Wire for a welding robot arrives through a conduit behind the feeder, which sits on a steel tray over the elbow. Its end needs a fixed support in line with the wire.

Measure from the tray's top, with x rearward. The wire runs level at 86 mm height, 15 mm to the near side of the tray's middle. The conduit's coupling has an insulating bush, Ø18 with Ø28 collars front and back, and should seat on a face at x 190. The tray has two 6.6 mm holes on the wire's line, at x 146 and 168. The feeder's base plate ends at x 111, and its body, higher up, at x 164.

The conduit whips as the arm moves; allow 100 N along the wire at the coupling. The feeder is live, the tray is earthed. 400 a year.

A bent angle is enough: a foot on the tray and an upright across the wire. I laser-cut it from 3 mm S355 with all its holes, fold it once, tumble it and zinc plate it.

The foot runs from x 134 to 190, which takes both bolts and stays 23 mm clear of the feeder's base plate. The upright's rear face is at x 190. It is 104 mm high, so 4 mm of plate stand above the Ø28 collar. At 40 mm wide there are 6 mm on each side of it.

The 18.4 mm hole is sized for the insulating bush, so the coupling never touches the steel. The load bends the post most in its foot, at the rear bolt hole: 100 N × 85 mm = 8.5 N m on a 33.4 × 3 mm section is 170 MPa, well under the 355 MPa yield. The coupling then gives about 2 mm, which the conduit tolerates.

The model, in build123d:

```python
"""Conduit post."""

from build123d import *

EDGE = 0.4  # chamfer on turned edges
PLATE = 3  # sheet brackets
CLEAR = {3: 3.4, 4: 4.5, 5: 5.5, 6: 6.6, 8: 9, 10: 11, 12: 13.5, 16: 18}
BACKWARD = Rot(0, 90, 0)


def raised(places, by):
    return [p * Pos(0, 0, by) for p in places]


WIRE_Y = -15
WIRE_Z = 86
POST_X = 190
POST_WIDTH = 40
POST_TOP = 104
POST_HOLE = 18.4
POST_BOLTS = [Pos(x, WIRE_Y, 0) for x in (146, 168)]


def spun(points, edge=EDGE):
    """The solid of revolution of (radius, z) points, with its square outside corners chamfered."""
    points = [p for p, q in zip(points, points[1:] + points[:1]) if p != q]
    turn = sum(a[0] * b[1] - a[1] * b[0] for a, b in zip(points, points[1:] + points[:1]))
    outline = []
    for a, b, c in zip(points[-1:] + points, points, points[1:] + points[:1]):
        u, v = Vector(*a) - Vector(*b), Vector(*c) - Vector(*b)
        if edge and b[0] > 0 and v.cross(u).Z * turn > 0 and abs(u.get_angle(v) - 90) < 10:
            size = min(edge, u.length * 0.4, v.length * 0.4)
            outline += [Vector(*b) + w.normalized() * size for w in (u, v)]
        else:
            outline.append(Vector(*b))
    with BuildPart() as part:
        with BuildSketch(Plane.XZ):
            Polygon(*[(p.X, p.Y) for p in outline], align=None)
        revolve(axis=Axis.Z)
    return part.part


def sink(places, points):
    tool = spun([(0, points[0][1]), *points, (0, points[-1][1])], 0)
    add(on_each(places, tool), mode=Mode.SUBTRACT)


def on_each(places, shape):
    return [p * shape for p in places]


def drill(places, d, depth, above=0, blind=False):
    """Holes down from each place; a blind one ends in the drill's point."""
    sink(places, [(d / 2, above), (d / 2, -depth)] + [(0, -depth - 0.18 * d)] * blind)


def rounded(points, *circles):
    """A sketch from (x, y) or (x, y, radius) corners, joined with circles (x, y, radius)."""
    with BuildSketch() as sketch:
        turn = sum(a[0] * b[1] - a[1] * b[0] for a, b in zip(points, points[1:] + points[:1]))
        Polygon(*[p[:2] for p in (points if turn > 0 else points[::-1])], align=None)
        for x, y, r in [p for p in points if len(p) == 3]:
            fillet(sketch.vertices().sort_by_distance((x, y, 0))[0], r)
        for x, y, r in circles:
            with Locations((x, y)):
                Circle(r)
    return sketch.sketch


POST_FOOT = POST_BOLTS[0].position.X - 12
COUPLING = Pos(POST_X, WIRE_Y, WIRE_Z) * BACKWARD

r = PLATE
with BuildPart() as post:
    extrude(Plane.XZ.offset(-WIRE_Y) * rounded([(POST_FOOT, 0), (POST_X, 0, 2 * r), (POST_X, POST_TOP), (POST_X - r, POST_TOP), (POST_X - r, r, r), (POST_FOOT, r)]),
            amount=POST_WIDTH / 2, both=True)
    drill(raised(POST_BOLTS, PLATE), CLEAR[6], PLATE)
    drill([COUPLING], POST_HOLE, PLATE)

result = post.part
```
